- Keeps solvent that runs off a wafer coater's deck from getting in behind its touch panel.
- It sits in a groove in the back of the panel's bezel. Taken from the bezel's centre, the groove's outer edge is 137 × 113 with corners of radius 9, and its inner edge 125 × 101 with corners of radius 3; it is 1.4 deep.
- The bezel is drawn down until it touches a flat polypropylene face, which has a window of 123 × 99 on the same centre. A welded seam, dressed flush, runs down that face 67 to each side.
- Four screws draw the bezel down with up to 400 N in all.
- It meets acetone, PGMEA, isopropanol and photoresist in drips, at 18 to 30 °C, without pressure.
- It must stay in the groove while the panel is offered up from the front.
- One per machine, so 150 a year.

Here the groove and the screws rule out solid rubber. A section of 5 × 2 has 10 mm², but the closed groove has only 6 × 1.4 = 8.4 mm². Rubber can't shrink, so the bezel would never touch down. A strip only 3 wide would go in, but even soft rubber of 40 Shore A takes about 0.7 N/mm² to squeeze by 30%: on 1,400 mm² that is 980 N, and the screws give 400. Foam can shrink, and is far softer.

I take closed-cell polyethylene foam: it doesn't soak up liquid, and PE stands these solvents.

- **Thickness 2:** it stands 0.6 proud of the groove and is squeezed by 30% when the bezel seats. The bezel sets the squeeze, not the fitter's hand.
- **Width 5:** 0.5 of play on each side makes it easy to lay in.
- **Force:** the ring covers about 2,330 mm², so the screws can give 400 / 2,330 = 0.17 N/mm². The foam needs about a third of that, an estimate still to be tested.
- **Position:** at the sides, 4 of its 5 mm lie inside the welded seam.

It is laser-cut as one closed ring, so there is no butt joint to leak, and no die has to be paid for. An adhesive back holds it in the groove during fitting.

The model, in OpenSCAD:

```openscad
// Screen gasket.

$fn = 96;

ROUTER_R = 3.5;
BEZEL_W = 142;
BEZEL_H = 118;
// in the back of the bezel
GASKET_IN = 3;
GASKET_W = 5;
GASKET_T = 2;
GASKET_GROOVE = 1.4;

module rounded_rectangle(w, h, r) {
    offset(r = r)
        square([w - 2 * r, h - 2 * r], center = true);
}

module bezel_inset(inset) {
    rounded_rectangle(
        BEZEL_W - 2 * inset,
        BEZEL_H - 2 * inset,
        ROUTER_R + GASKET_IN + GASKET_W - inset
    );
}

module gasket_face() {
    difference() {
        bezel_inset(GASKET_IN);
        bezel_inset(GASKET_IN + GASKET_W);
    }
}

translate([0, 0, GASKET_GROOVE - GASKET_T])
    linear_extrude(height = GASKET_T)
        gasket_face();
```
